On the side away from the tilt motor, a gimbal's camera cradle hangs on a plain axle. This block joins the axle to the two flat strips of the cradle's upright.

The datum is the axle's axis. The axle is 4.97 mm across with a flat 0.5 mm deep, and must be held against turning and sliding, yet come out for service. A 7 mm sleeve on it bears on the block's outboard face. The strips stand vertically, one in front and one behind, with inner faces 32 mm apart. They are 11 mm wide. Each has a slot for M3 screws, whose centres can lie from 28 mm below to 14 mm above the axis at the normal setting. At that setting a round 5 mm standoff joins the strips 47 mm below the axis.

The user must be able to lower the cradle by 14 mm or raise it by 27 mm, always with two screws in each strip. The load is 15 N. Yearly need: 600.

Height adjustment shapes this block. Three M3 holes in each end, 14 mm apart, let a strip take any two. With the lower pair the cradle can sink 14 mm, and with the upper pair it can rise 27 mm, which leaves 0.5 mm between the block and the standoff. A block with only the outer pair could not lower it at all.

Each pair of holes needs metal only along its own line. So the block is three bars, 32 mm long and 6 mm high, joined by a 13 mm waist. It is 8 mm thick, which leaves 2.5 mm beside each M3 thread and stays inside the strips' width. The holes are blind, drilled 9.5 mm deep, and stop short of the axle.

The 5 mm bore is reamed, with a small lead-in at both faces. An M4 set screw comes down through the top bar onto the axle's flat. I mill the block from 6061-T6 bar, tap it in a jig and anodise it.

The part in FreeCAD (millimetres):

```python
"""Idle block. The axle's axis is z, and +y is up."""

import FreeCAD as App
import Part
from FreeCAD import Vector
from math import radians, tan

GAP = 32  # between the upright's two strips
HALF = GAP / 2
M3 = 3
M4 = 4
M3_CORE, M3_TAPPED, M3_DRILLED = 2.5, 7.5, 9.5  # blind M3 holes
LEAD_IN = 0.3
END_BORE = 5
BLOCK_W, BLOCK_SCREW, BLOCK_BAR, BLOCK_WAIST, BLOCK_R = 8, 14, 6, 13, 3.5


def blind_m3():
    """An M3 hole that enters at z = 0 and runs down, with its drill's point."""
    tip = M3_CORE / 2 / tan(radians(59))
    tapped = Part.makeCylinder(M3 / 2, M3_TAPPED, Vector(0, 0, -M3_TAPPED))
    core = Part.makeCylinder(M3_CORE / 2, M3_DRILLED - M3_TAPPED, Vector(0, 0, -M3_DRILLED))
    point = Part.makeCone(0, M3_CORE / 2, tip, Vector(0, 0, -M3_DRILLED - tip))
    return tapped.multiFuse([core, point]).removeSplitter()


BLOCK_H = 2 * BLOCK_SCREW + BLOCK_BAR
BLOCK_HOLES = (-BLOCK_SCREW, 0, BLOCK_SCREW)
bore = END_BORE

part = Part.makeBox(GAP, BLOCK_H, BLOCK_W, Vector(-HALF, -BLOCK_H / 2, -BLOCK_W / 2))

notch_h = BLOCK_SCREW - BLOCK_BAR
notch = Part.makeBox(GAP, notch_h, BLOCK_W, Vector(-GAP / 2, -notch_h / 2, -BLOCK_W / 2))
upright_edges = [e for e in notch.Edges if e.BoundBox.ZLength > BLOCK_W / 2]
notch = notch.makeFillet(BLOCK_R, upright_edges)
for x in (-(GAP + BLOCK_WAIST) / 2, (GAP + BLOCK_WAIST) / 2):
    for y in (-BLOCK_SCREW / 2, BLOCK_SCREW / 2):
        part = part.cut(notch.translated(Vector(x, y, 0)))

part = part.cut(Part.makeCylinder(bore / 2, BLOCK_W, Vector(0, 0, -BLOCK_W / 2)))
for s in (-1, 1):
    part = part.cut(Part.makeCone(bore / 2 + LEAD_IN, bore / 2, LEAD_IN, Vector(0, 0, s * BLOCK_W / 2), Vector(0, 0, -s)))

for s in (-1, 1):
    for y in BLOCK_HOLES:
        place = App.Placement(Vector(s * HALF, y, 0), App.Rotation(Vector(0, 1, 0), s * 90))
        part = part.cut(blind_m3().transformed(place.toMatrix()))

part = part.cut(Part.makeCylinder(M4 / 2, BLOCK_H / 2, Vector(0, 0, 0), Vector(0, 1, 0)))

result = part.removeSplitter()
Part.show(result)
```
